Job: set the backlash of a hypoid gear ring on a robot's forearm spindle. The ring's back face, 87 mm in outside diameter with a 0.5 mm chamfer, is drawn by screws toward the inner ring of an 80 × 100 × 10 mm bearing. Your part fills the gap between them, nominally 0.5 mm, and its thickness decides how deep the teeth mesh.

Inside the gap lies another disc, 79.6 mm in diameter, which turns with the spindle and has 0.2 mm of play on it all round. The screws clamp the gear ring through this disc to the spindle's shoulder, and the disc's thickness sets the bearings' preload. The bearing's inner ring is 80 mm inside and 88.4 mm outside. Beyond that begins the outer ring, which stands still and must not be touched. At peak torque the teeth push with about 1.6 kN along the axis. Everything runs in oil. The fitter measures each gearbox and picks the thickness to suit. One goes into each robot, 120 robots a year.

This is a plain ring whose thickness is its only working dimension. The 80 mm bore centres it on the 79.6 mm disc with 0.2 mm of play all round. The outside is 87 mm, the same as the gear ring's back. Centred, it ends 0.7 mm short of the edge of the bearing's inner ring. The ring's play and the disc's own add up to 0.4 mm, which leaves 0.3 mm there at worst. An 88 mm outside could reach 0.2 mm past that edge and rub on the outer ring.

It bears on the gear ring between 80 and 86 mm, about 780 mm². A tooth thrust of 1.6 kN gives 2 MPa there, so soft steel is enough.

I laser cut it from cold-rolled DC01 sheet. The sheet's rolled faces are smooth and parallel, and they set the thickness without grinding. The nominal ring is 0.5 mm, and the same outline cut from other sheets gives the fitter thicker and thinner ones. The disc inside must change by the same amount, or the bearings' preload changes too. It is oiled against rust until it goes into the gearbox.

The model, in build123d:

```python
"""J4 ring shim."""

from typing import NamedTuple
from build123d import *

HERE = Location()
EDGE = 0.5
SHIM = 0.5


def oblong(x0, x1, y0, y1, radius=0):
    return [(x0, y0, radius), (x1, y0, radius), (x1, y1, radius), (x0, y1, radius)]


def outline(shape, inset=0):
    """A sketch from a diameter, or from corners (x, y, radius)."""
    with BuildSketch() as sketch:
        if isinstance(shape, (int, float)):
            Circle(shape / 2 - inset)
        else:
            points = [corner[:2] for corner in shape]
            area = sum(a[0] * b[1] - b[0] * a[1] for a, b in zip(points, points[1:] + points[:1]))
            Polygon(*points[::1 if area > 0 else -1], align=None)
            for x, y, radius in (corner for corner in shape if any(corner[2:])):
                fillet(sketch.vertices().sort_by_distance((x, y, 0))[0], radius)
            if inset:
                offset(amount=-inset, kind=Kind.INTERSECTION)
    return sketch.sketch


class Round(NamedTuple):
    """A turned shape: steps (diameter, from, to) along z, outside and inside; a fourth number ends a cone."""
    outer: list
    inner: list = ()
    edge: float = EDGE
    grooves: list = ()  # outside: (root diameter, from, to)

    def profile(self):
        """The half section as (radius, z), with its square outer corners chamfered."""
        ends = lambda steps: [p for d, z0, z1, *cone in steps for p in ((d / 2, z0), ((cone or [d])[0] / 2, z1))]
        inner = self.inner or [(0, self.outer[0][1], self.outer[-1][2])]
        ring = [Vector(p) for p in dict.fromkeys(ends(self.outer) + ends(inner)[::-1])]
        points = []
        for before, corner, after in zip(ring[-1:] + ring, ring, ring[1:] + ring[:1]):
            a, b = corner - before, after - corner
            size = min(self.edge, a.length / 2.5, b.length / 2.5)
            if corner.X > 0 and size >= 0.15 and a.normalized().cross(b.normalized()).Z > 0.99:
                points += [corner - a.normalized() * size, corner + b.normalized() * size]
            else:
                points.append(corner)
        return [(p.X, p.Y) for p in points]


def turned(shape, at=HERE):
    with BuildPart() as part:
        with BuildSketch(Plane.XZ):
            Polygon(*shape.profile(), align=None)
            for root, z0, z1 in shape.grooves:
                add(outline(oblong(root / 2, root, z0, z1)), mode=Mode.SUBTRACT)
        revolve(axis=Axis.Z)
    return part.part.moved(at)


J4_BEARING = (80, 100, 10)
J4_RING_SHIM = (J4_BEARING[0], J4_BEARING[0] + 7, SHIM)  # between the hypoid ring and the bearing, it sets the backlash; even off centre it clears the bearing's outer ring
size = J4_RING_SHIM

bore, outside, thick = size
with BuildPart() as washer:
    add(turned(Round([(outside, 0, thick)], [(bore, 0, thick)], 0)))

result = washer.part
```
